Design the trailing arm that presses a robot's drive wheel to the floor; 200 are needed a year. All sizes are from its pivot axis. The pivot is a 12 mm pin in two flanged bushes, 16 mm outside and 11 mm long, in a fork with a 27.2 mm gap; each flange is 1.5 mm thick. The wheel's axle lies 250 mm behind, and its upper flat bears against the arm 14 mm below the pivot's height; a clamp under it is drawn up by two M8 screws, 19 mm before and behind the axle. At 320 mm a 32 mm coil spring, standing round a fixed M8 bolt, presses down 11 mm above the pivot's height. The arm swings 4.7 degrees each way. The wheel hub leaves 17 mm outboard of the arm's centre line. At worst the tyre pushes up with 835 N against a stop at the spring; a cross bar under the clamps takes the twist. Floors are often wet.

Pivot, axle and spring lie almost in one line, so a straight piece of flat bar will do. I take 6061-T6, 24 × 28 mm and 356 mm long, sawn, milled and painted. The eye, the faces under the bush flanges and those that axle, clamp and screw heads press on stay bare: paint there would take up the play and let the clamp work loose. The 24 mm width fills the fork between the two bush flanges with 0.2 mm of play.

The stop takes 835 × 250/320 = 652 N, which leaves 183 N at the pivot. At the clamp screw nearer the pivot that makes 183 × 231 = 42 N m. The 9 mm hole leaves 15 mm of width, 1,960 mm³, so the stress is 22 MPa. The height serves the bushes and the long clamp screws more than strength.

The front end is rounded to 13.5 mm, and the eye is reamed to 16 mm. The bolt's hole is 14 mm, because the arm tilts and shifts round the fixed bolt. A seat 33 mm across and 3 mm deep keeps the spring from creeping fore and aft.

The part in OpenSCAD (millimetres):

```openscad
// Swing arm. x points forward and z up; the origin lies on the floor under the
// wheel's axle, 250 behind the pivot's axis and 122.5 below it.

$fn = 96;
eps = 0.01;

SIDES = [1, -1];  // before and behind the axle
CLEAR_8 = 9;

WHEEL_D = 200;
AXLE_Z = WHEEL_D / 2;
AXLE_FLATS = 17;
ARM_W = 24;
ARM_H = 28;
// the pivot lies twice its height ahead, so a tyre's load changes by only half of its driving or braking force
ARM_REACH = 250;
SPRING_X = -70;
ARM_TAIL = SPRING_X - 22;
ARM_NOSE = ARM_REACH + ARM_H / 2;
ARM_EYE = ARM_H / 2 - 0.5;  // radius of the nose
ARM_LOW = AXLE_Z + AXLE_FLATS / 2;
PIVOT_Z = ARM_LOW + ARM_H / 2;
ARM_TOP = ARM_LOW + ARM_H;
BUSH_D = 16;
SADDLE_SCREW_X = 19;
SPRING_OUTER = 32;
SPRING_SEAT_D = SPRING_OUTER + 1;
SPRING_SEAT_DEPTH = 3;  // sunk into the arm
BOLT_HOLE = 14;

// The arm's side view, x forward and y up
module outline() {
    hull() {
        translate([ARM_TAIL, ARM_LOW])
            square([ARM_NOSE - ARM_EYE - ARM_TAIL, ARM_H]);
        for (y = [ARM_LOW + ARM_EYE, ARM_TOP - ARM_EYE])
            translate([ARM_NOSE - ARM_EYE, y])
                circle(r = ARM_EYE);
    }
}

// A hole's cutter, from just above z = 0 down to the depth
module drill(diameter, depth) {
    translate([0, 0, -depth])
        cylinder(d = diameter, h = depth + eps);
}

module swing_arm() {
    difference() {
        rotate([90, 0, 0])
            linear_extrude(height = ARM_W, center = true)
                outline();

        // pivot bush
        translate([ARM_REACH, ARM_W / 2, PIVOT_Z])
            rotate([-90, 0, 0])
                drill(BUSH_D, ARM_W + eps);

        // saddle screws
        for (side = SIDES)
            translate([side * SADDLE_SCREW_X, 0, ARM_TOP])
                drill(CLEAR_8, ARM_H + eps);

        // spring's bolt and seat
        translate([SPRING_X, 0, ARM_TOP]) {
            drill(BOLT_HOLE, ARM_H + eps);
            drill(SPRING_SEAT_D, SPRING_SEAT_DEPTH);
        }
    }
}

swing_arm();
```
